- Purpose: ties the upper end of a tall sheet cover to the slide that it rides on, above a laser cutting head.
- Datum: the inner face of the cover's front wall. This wall is 1.5 mm steel, flat over 196 mm of width, and open at the top.
- A level steel lid, 4.76 mm thick and fixed to the slide, starts 1 mm behind the datum. The cover's top edge is 102 mm above it. Two M5 clinch nuts are pressed into the lid from below, 100 mm apart about the cover's middle and 22.5 mm behind the datum.
- A cable chain's socket stands on the lid, its front 73 mm behind the datum.
- The cover must come off to the front without touching the chain, and no fixing may show on its face. Tools reach in from above only.
- Load: the cover weighs about 4.5 kg, is held at its lower end too, and is shaken at 1 g in every direction.
- 300 a year.

The face must stay clean, so the cleat is welded inside the cover and screwed down to the lid from above. It is an angle of 1.9 mm DC01: laser cut, one fold, and powder coated with the cover.

The upright leg is 25 mm high and lies on the cover's wall for welding. The foot is 34 mm deep and rests on the lid, so it sets the cover's height. At 150 mm wide the cleat stays on the flat between the rolled corners, and its two screws, 100 mm apart, keep the cover from twisting.

The screw holes are 5.5 mm for M5, 22.5 mm behind the wall. That keeps the heads off the bend and leaves about 46 mm from them to the chain's socket, enough for a driver. The load is small: 4.5 kg at 1 g is 44 N, or 88 N downward, where the cover's own weight adds to the shaking, and it is shared with the lower fixings.

The part in build123d (millimetres):

```python
"""Z cover cleat. Welded inside the cover; it lies on the lid.

x = 0 is the cover's middle, y runs to the rear and z up. The datum, the inner face of the cover's front wall,
lies at y = -288.48, and the lid's top at z = 1463.
"""

from itertools import pairwise
from build123d import *

UP = (0, 0, 1)
RIGHT = (1, 0, 0)
REAR = (0, 1, 0)


def row(count, pitch, middle=0.0):
    return [middle + (k - (count - 1) / 2) * pitch for k in range(count)]


def grid(us, vs):
    return [(u, v) for u in us for v in vs]


def spots(way, level, points):
    """Places on the face that looks this way at this level; points give the other two coordinates."""
    k = [abs(w) for w in way].index(1)
    return [Plane((*p[:k], level, *p[k:]), x_dir=REAR if k == 0 else RIGHT, z_dir=way).location for p in points]


def raised(places, height):
    return [p * Pos(0, 0, height) for p in places]


SKIN, PAN, PLATE, BAR, STRAP, HEAVY = 1.52, 1.9, 3.04, 4.76, 6.35, 7.94  # sheet gauges
BEND = {SKIN: 1.6, PAN: 2, PLATE: 3.2, BAR: 5, STRAP: 8, HEAVY: 10}  # inside radius of each gauge
CLEAR = {3: 3.4, 4: 4.5, 5: 5.5, 6: 6.6, 8: 9, 10: 11}
SOCKET_LONG = 62
Z_CHAIN_MOVING = 1525
COVER_FRONT = -290
CLEAT_SCREWS = grid(row(2, 100), [-266])
CLEAT = (150, 34, 25)


def rod(d, low, high, places=(Pos(),), mode=Mode.ADD):
    with Locations(*raised(places, (low + high) / 2)):
        Cylinder(d / 2, abs(high - low), mode=mode)


def bore(places, d, depth):
    rod(d, -depth, 0, places, Mode.SUBTRACT)


def outline(plane, corners, rounds=None):
    with BuildSketch(plane) as sketch:
        with BuildLine():
            Polyline(*corners, close=True)
        make_face()
        for corner, radius in (rounds or {}).items():
            fillet(sketch.vertices().sort_by_distance((*corner, 0))[0], radius)
    return sketch.sketch


def across(x=0.0):
    """The (y, z) plane at x."""
    return Plane.YZ.offset(x)


def inset(corners, distance):
    """The line that runs at this distance to the left of the corners."""
    points = [Vector(*c) for c in corners]
    normals = [Vector(a.Y - b.Y, b.X - a.X).normalized() for a, b in pairwise(points)]
    moved = [p + (m + n) * (distance / (1 + m.dot(n))) for p, m, n in zip(points, [normals[0], *normals], [*normals, normals[-1]])]
    return [(p.X, p.Y) for p in moved]


def folded(plane, corners, t, radius=None):
    """The section of a bent sheet: corners of one face, with the metal to their left (t > 0) or right (t < 0)."""
    radius, other, rounds = radius or BEND[abs(t)], inset(corners, t), {}
    for a, b, c, twin in zip(corners, corners[1:], corners[2:], other[1:]):
        outside = ((b[0] - a[0]) * (c[1] - b[1]) - (b[1] - a[1]) * (c[0] - b[0])) * t > 0
        rounds[b], rounds[twin] = radius + abs(t) * outside, radius + abs(t) * (not outside)
    return outline(plane, [*corners, *other[::-1]], rounds)


def flat(points, z=0.0):
    return spots(UP, z, points)


(wide, deep, high), front, low = CLEAT, COVER_FRONT + SKIN, Z_CHAIN_MOVING - SOCKET_LONG
with BuildPart() as cleat:
    extrude(folded(across(), [(front, low + high), (front, low), (front + deep, low)], PAN), amount=wide / 2, both=True)
    bore(flat(CLEAT_SCREWS, low + PAN), CLEAR[5], PAN)

result = cleat.part
```
